Between a drone and its 5 kg payload there are four rubber buffers, and this part hangs them from the carrier plate above. With the plate's underside as z 0 and all places taken from the centre, the buffers' upper ends must sit at z -27 mm. They are 15 mm across, at (±24, ±24), with M4 threads. The carrier has a 10 mm hole at the centre and four 4.5 mm holes for M4 screws on a 19 mm circle, at 45°. Two safety screws rise from the payload at (±33, 0): a 6 mm shoulder with a 10 mm head whose underside stands at z -22 mm. They must move freely, and catch the payload if a buffer tears. The design load is 100 N downward, with constant vibration. Fifty are needed each year.

I need a small bolt circle above, a wide one below and 27 mm between them, which makes a flanged stem. It is turned from 6061-T6 bar in two chuckings, and the off-centre holes follow on the mill.

The flange is 84 mm across, because the buffers' outer edges reach a radius of 41.4 mm. It is 2.5 mm thick. Each buffer pulls 25 N about 17 mm out from the stem's foot; over a quarter of the circumference there that gives about 15 MPa. A 3 mm chamfer thickens the foot.

The stem is 28 mm across with a 10 mm bore, so the M4 threads have 2.5 mm of metal on both sides. They are 9 mm deep.

The safety screws pass 8 mm holes, with 1 mm free all round for the buffers to work. The flange's upper face lies at -24.5 mm, so the payload can drop only 2.5 mm before the 10 mm heads land on it.

The model, in CadQuery:

```python
"""Hanger spool. z = 0 is the flange's underside, which lies at z -27 in the brief; z points up to the carrier plate."""

import math
import cadquery as cq

CLEAR = {3: 3.4, 4: 4.5}  # clearance holes
PITCH = {3: 0.5, 4: 0.7, 5: 0.8}
SPOOL_D, SPOOL_T, SPOOL_STEM, SPOOL_H, SPOOL_BORE, SPOOL_SCREW_R, SPOOL_TAP = 84, 2.5, 28, 27, 10, 9.5, 9
BUFFER_AT = 24
SAFETY_X = 33
SAFETY_HOLE = 8


def corners(x, y):
    return [(x, y), (-x, y), (-x, -y), (x, -y)]


def ring_of(r, count, start=0.0):
    return [(r * math.cos(a), r * math.sin(a)) for a in (math.radians(start + 360 * k / count) for k in range(count))]


def turned(points):
    """A round piece about Z, from the (radius, z) points of its half section."""
    return cq.Workplane("XZ").polyline(points).close().revolve(360, (0, 0, 0), (0, 1, 0))


def blind_thread(d, thread, drilled):
    """A tapped hole along -z, with the tap drill's deeper hole and its point."""
    core = (d - PITCH[d]) / 2
    return turned([(0, 0), (0, -drilled - 0.6 * core), (core, -drilled), (core, -thread), (d / 2, -thread), (d / 2, 0)])


SPOOL_HOLES = ring_of(SPOOL_SCREW_R, 4, 45)
BUFFER_HOLES = corners(BUFFER_AT, BUFFER_AT)
SAFETY_HOLES = [(SAFETY_X, 0), (-SAFETY_X, 0)]
SPOOL_OUTSIDE = [(SPOOL_D / 2 - 0.4, 0), (SPOOL_D / 2, 0.4), (SPOOL_D / 2, SPOOL_T - 0.4), (SPOOL_D / 2 - 0.4, SPOOL_T), (SPOOL_STEM / 2 + 3, SPOOL_T), (SPOOL_STEM / 2, SPOOL_T + 3),
                 (SPOOL_STEM / 2, SPOOL_H - 0.4), (SPOOL_STEM / 2 - 0.4, SPOOL_H)]

spool = turned([*SPOOL_OUTSIDE, (SPOOL_BORE / 2, SPOOL_H), (SPOOL_BORE / 2, 0)])
screw_hole = blind_thread(4, SPOOL_TAP, SPOOL_TAP + 3)
for x, y in SPOOL_HOLES:
    spool = spool.cut(screw_hole.translate((x, y, SPOOL_H)))
spool = spool.cut(cq.Workplane("XY").pushPoints(BUFFER_HOLES).circle(CLEAR[4] / 2).extrude(SPOOL_T))
spool = spool.cut(cq.Workplane("XY").pushPoints(SAFETY_HOLES).circle(SAFETY_HOLE / 2).extrude(SPOOL_T))

result = spool
```
